A spraying drone's flight controller needs a soft layer between its flat underside, 48 × 72 mm with 4 mm corners, and the flat metal plate that it stands on, so that rotor vibration at about 70 to 100 Hz disturbs its gyroscopes less. The controller weighs 85 g, is 16 mm high and must not shift or turn on the plate, while the canopy's inner face comes down to 35 mm above the plate over the case's corners and the leads need room over the case. 150 are needed a year.

A light case on a flat plate needs no shaped mounts, so I use four 10 mm squares of soft open-cell polyurethane foam, 6 mm thick. The case's top then stands 22 mm over the plate, with at least 13 mm left for leads under the canopy.

The squares lie 4 mm inside the case's sides and 10 mm inside its ends, so no tape edge is exposed to catch dirt or wires. A card template places them, and double-sided tape on both faces holds them. Over 400 mm² the controller's 0.83 N presses with 2.1 kPa, which squeezes foam of about 0.05 MPa by only 4%, or 0.25 mm.

The 150 controllers a year take 600 squares, all alike. They are cut from taped sheet with a blade, which needs no die; a laser would draw poisonous fumes from polyurethane. A single 3 mm sheet of EVA foam, 44 × 68 mm, would be simpler to fit but would miss the pad's purpose. Even soft EVA foam, at about 0.3 MPa, gives 0.3 × 2,980 / 3 = 298 N/mm under the whole case, on which 85 g resonates at about 300 Hz. Only vibration above some 420 Hz is then softened, and that at 70 to 100 Hz reaches the gyroscopes 6 to 13% stronger.

The four squares give 0.05 × 400 / 6 = 3.3 N/mm and a resonance at about 32 Hz, so that vibration above some 45 Hz is softened. Gyroscopes feel turning, so the squares' centres are 30 mm apart across the case and 42 mm along it, where the case also rocks at about 32 Hz. Out at its corners they would raise its lengthwise rocking to about 43 Hz, and soften only what lies above 61 Hz.

Foam is stiffer when it is shaken fast, and the leads add to that. How much vibration the squares take out has to be measured in flight.

The model, in FreeCAD, is of one square:

```python
"""Damping pad: a square of soft polyurethane foam. Four carry the flight controller."""

import FreeCAD as App
import Part
from FreeCAD import Vector

DAMPER_T, DAMPER_W = 6, 10

pad = Part.makeBox(DAMPER_W, DAMPER_W, DAMPER_T, Vector(-DAMPER_W / 2, -DAMPER_W / 2, 0))

result = pad
Part.show(result)
```
